A spraying drone stands on two tubular skids. Each skid end needs a foot that closes the tube, touches the ground and softens the landing.

The skid is a level tube, 20 mm outside, with a plain square end. With no load on it, its axis should lie 20 mm above the ground. Take the tube's end as zero: a soft foam sleeve, 39 mm in diameter, begins 12 mm inboard of it and may touch down under load. Nothing limits the foot beyond the tube's end, but keep it short.

Standing with a full tank, each foot carries about 66 N. A hard landing can put 530 N on one of them. The feet see mud, sun and chemicals, and get dragged across trailer decks. They must be replaceable by hand. We use 480 a year, plus spares.

A foot that grips, cushions and pulls off by hand is a job for rubber. EPDM stands sun and weather, and is pressed in a mould that parts at the cup's rim.

The cap is a double cup. The inner one has a 19.6 mm bore, 0.4 mm under the tube, and grips 12 mm of it. The outer one is 40 mm across, which sets the axis at 20 mm and, until the rubber gives, keeps the 39 mm sleeve 0.5 mm off the ground.

Between the two walls, each 3 mm thick, there is a gap of about 4 mm. The outer ring can give by that much before it meets the inner one. The gap also saves about 5 g of rubber in each cap, and it tapers so that the core draws out.

A 3 mm end wall closes the tube, and its outer edge is rounded at 3 mm for dragging.

The model, in CadQuery:

```python
"""Skid cap. A double cup: the inner wall grips the skid, and the outer one stands on the ground."""

import cadquery as cq

LEG_D = 20
CAP_D = 40
CAP_L = 15
CAP_WALL = 3

bore, out = LEG_D / 2 - 0.2, CAP_D / 2
cap = (
    cq.Workplane("XZ")
    .polyline([
        (0, CAP_WALL),
        (0, 0),
        (bore, 0),
        (bore, CAP_WALL - CAP_L),
        (bore + CAP_WALL, CAP_WALL - CAP_L),
        (bore + CAP_WALL + 0.3, 0),
        (out - CAP_WALL - 0.3, 0),
        (out - CAP_WALL, CAP_WALL - CAP_L),
        (out, CAP_WALL - CAP_L),
        (out, CAP_WALL),
    ])
    .close()
    .revolve(360, (0, 0, 0), (0, 1, 0))
    .faces(">Z")
    .edges()
    .fillet(3)
)

result = cap
```
